Design the piece that carries one motor of a small quadcopter, 1,200 a year. Four are used, in mirrored quarters of the craft, and the owner wants one kind of spare. From the crossing of the craft's centre lines, the motor axis is at (64.7, 47), an M3 post at (10, 10) and an M2.5 clamp screw at (16.4, 13.2). Flat plates clamp the inner end from above and below, and the other three pieces lie beyond the centre lines. The piece must come out sideways with the post in place, passing, in two of the quarters, a 6 mm hexagon post at (13.75, 22). The motor, up to 25 mm across, has M2 threads on a 12 mm circle and a 4 mm clip below. It lifts 5 N, and its wires lie along the piece. A crash puts 30 N, up or down, on the outer end. The craft lands in wet grass.

One flat piece that works either way up serves all four quarters, so there is no pocket or fitted nut. It is routed from 4 mm phenolic laminate, a cheap insulating sheet.

An open fork, 3.1 mm wide, straddles the M3 post and lets the arm slide outward. The root is at most 10.4 mm wide and clears the hexagon post however that is turned, by 0.08 mm at a corner. Its end is cut square along both centre lines, so neighbours butt and stop each other from swinging.

The other outline edges are rounded R1.5 to spare the wires. The tip reaches 16.6 mm beyond the motor axis, 4 mm past the largest motor, and takes knocks before the motor does. Two windows save weight.

At the clamp hole the section is 16 mm³. Thrust gives 5 × 59 / 16 = 18 MPa. The crash gives 30 × 75.6 / 16 = 142 MPa, which this sheet can't be trusted to bear; the same outline in carbon laminate is the remedy.

CAD program (FreeCAD, mm):

```python
"""Arm. Drawn as the front right one. x runs outward along its axis, at 35 degrees to the craft's crosswise centre line; the origin is where that axis crosses the fore-and-aft centre line, 1.7 ahead of the crossing of the two centre lines. Its neighbours are the same piece turned over; the fork lies off centre, so none goes in wrong."""

import math

import FreeCAD as App
import Part
from FreeCAD import Vector

ARM_T = 4.0
M2_CLEAR = 2.2
M3 = 3.0
M25 = 2.5
ARM_ANGLE = 35.0
ARM_OFFSET = 1.7  # the arm's axis crosses the fore-and-aft centre line this far before or behind the frame's middle
ARM_EDGE_R = 1.5
MOTOR_AT = 79.0  # gives a motor diagonal of 160
MOTOR_PCD = 12.0  # standard 4 x M2 seat of 15xx to 20xx outrunners
MOTOR_CLIP_D = 4.8
CLAMP_SCREW_AT = 20.0
CLAMP_HOLE_D = M25 + 0.1  # a close fit, which keeps the root against its neighbours
ROOT_GAP = 0.05  # the square-cut roots butt on each other along both centre lines of the frame; this is room for their varnish
ROOT_CORNER_R = 0.3
FORK_W, FORK_END_PLAY = M3 + 0.1, 0.2  # the root straddles its M3 post, so that the arm slides out with the post in place
ARM_ROOT = [(-3, 5.2, 2), (14, 5.2, 30)]  # before its end is cut to the neighbours; it just passes the hexagon post
ARM_SHANK = [(37, 3.7, 250), (66, 3.5, 16)]
ARM_PAD = [(74.2, 7.7, 2.5), (79.5, 5.8, 7), (86.6, 8, 7), (92, 4.2, 20), (96.6, 0, 2)]
ARM_DROP = [(64.2, 0, 1.2), (71.3, 2.6, 1.6)]
ARM_GUARD_WINDOW = [(86.1, 0, 2.2), (89.5, 3.4, 1.8), (93.1, 0, 1.2)]
STACK_PITCH = 20.0  # the four M3 posts stand on a square of this pitch
QUARTERS = [(1, 1), (-1, 1), (-1, -1), (1, -1)]


def flipped(corners, sx=1, sy=1):
    return [(sx * x, sy * y, r) for x, y, r in corners]


def whole(half, sx=-1, sy=1):
    """A half outline and its mirror image; corners on the mirror line count once."""
    return half + [c for c in flipped(half, sx, sy)[::-1] if c not in half]


def from_arm(x, y):
    """A point of the frame, as the front right arm has it."""
    return App.Rotation(Vector(0, 0, 1), -ARM_ANGLE).multVec(Vector(x, y - ARM_OFFSET, 0))


def rounded(corners):
    """The face inside a list of corners."""
    points = [Vector(x, y, 0) for x, y, _ in corners]
    arcs = []
    for i, (_, _, r) in enumerate(corners):
        p = points[i]
        back = (points[i - 1] - p).normalize()
        ahead = (points[(i + 1) % len(points)] - p).normalize()
        half_angle = back.getAngle(ahead) / 2
        setback = r / math.tan(half_angle)
        middle = p + (back + ahead).normalize() * (r / math.sin(half_angle) - r)
        arcs.append((p + back * setback, middle, p + ahead * setback))
    edges = []
    for arc, following in zip(arcs, arcs[1:] + arcs[:1]):
        edges.append(Part.Arc(*arc).toShape())
        edges.append(Part.LineSegment(arc[2], following[0]).toShape())
    return Part.Face(Part.Wire(edges))


def rims(part):
    """The edges of a plate's two faces."""
    return [e for e in part.Edges if e.BoundBox.ZLength < 0.01]


STACK_POSTS = [(sx * STACK_PITCH / 2, sy * STACK_PITCH / 2) for sx, sy in QUARTERS]
ARM_OUTLINE = whole(ARM_ROOT + ARM_SHANK + ARM_PAD, 1, -1)

post, reach = from_arm(*STACK_POSTS[0]), 2 * MOTOR_AT
up = Vector(0, 0, ARM_T)

arm = rounded(ARM_OUTLINE).extrude(up)
arm = arm.makeFillet(ARM_EDGE_R, rims(arm))

# the quarter of the frame that is this arm's, less the fork's slot; it stands 1 proud of both faces
quarter = Part.makeBox(reach, reach, ARM_T + 2)
quarter.Placement = App.Placement(
    from_arm(ROOT_GAP / 2, ROOT_GAP / 2) - Vector(0, 0, 1),
    App.Rotation(Vector(0, 0, 1), -ARM_ANGLE),
)
fork_end, fork_r = post.x + FORK_END_PLAY, FORK_W / 2
a = Vector(fork_end, post.y - fork_r, -1)
b = Vector(fork_end, post.y + fork_r, -1)
slot = Part.Wire([
    Part.Arc(a, Vector(fork_end + fork_r, post.y, -1), b).toShape(),
    Part.makePolygon([b, Vector(-fork_end, b.y, -1), Vector(-fork_end, a.y, -1), a]),
])
quarter = quarter.cut(Part.Face(slot).extrude(Vector(0, 0, ARM_T + 2)))
upright = [
    e for e in quarter.Edges
    if len(e.Vertexes) == 2 and abs(e.Vertexes[0].Z - e.Vertexes[1].Z) > ARM_T
]
upright.sort(key=lambda e: math.hypot(e.CenterOfMass.x, e.CenterOfMass.y))
quarter = quarter.makeFillet(ROOT_CORNER_R, upright[:3])
arm = arm.common(quarter)

for window in (ARM_DROP, ARM_GUARD_WINDOW):
    arm = arm.cut(rounded(whole(window, 1, -1)).extrude(up))

holes = [
    Part.makeCylinder(MOTOR_CLIP_D / 2, ARM_T, Vector(MOTOR_AT, 0, 0)),
    Part.makeCylinder(CLAMP_HOLE_D / 2, ARM_T, Vector(CLAMP_SCREW_AT, 0, 0)),
]
for angle in (45, 135, 225, 315):
    x = MOTOR_AT + MOTOR_PCD / 2 * math.cos(math.radians(angle))
    y = MOTOR_PCD / 2 * math.sin(math.radians(angle))
    holes.append(Part.makeCylinder(M2_CLEAR / 2, ARM_T, Vector(x, y, 0)))
for hole in holes:
    arm = arm.cut(hole)

result = arm
Part.show(result)
```
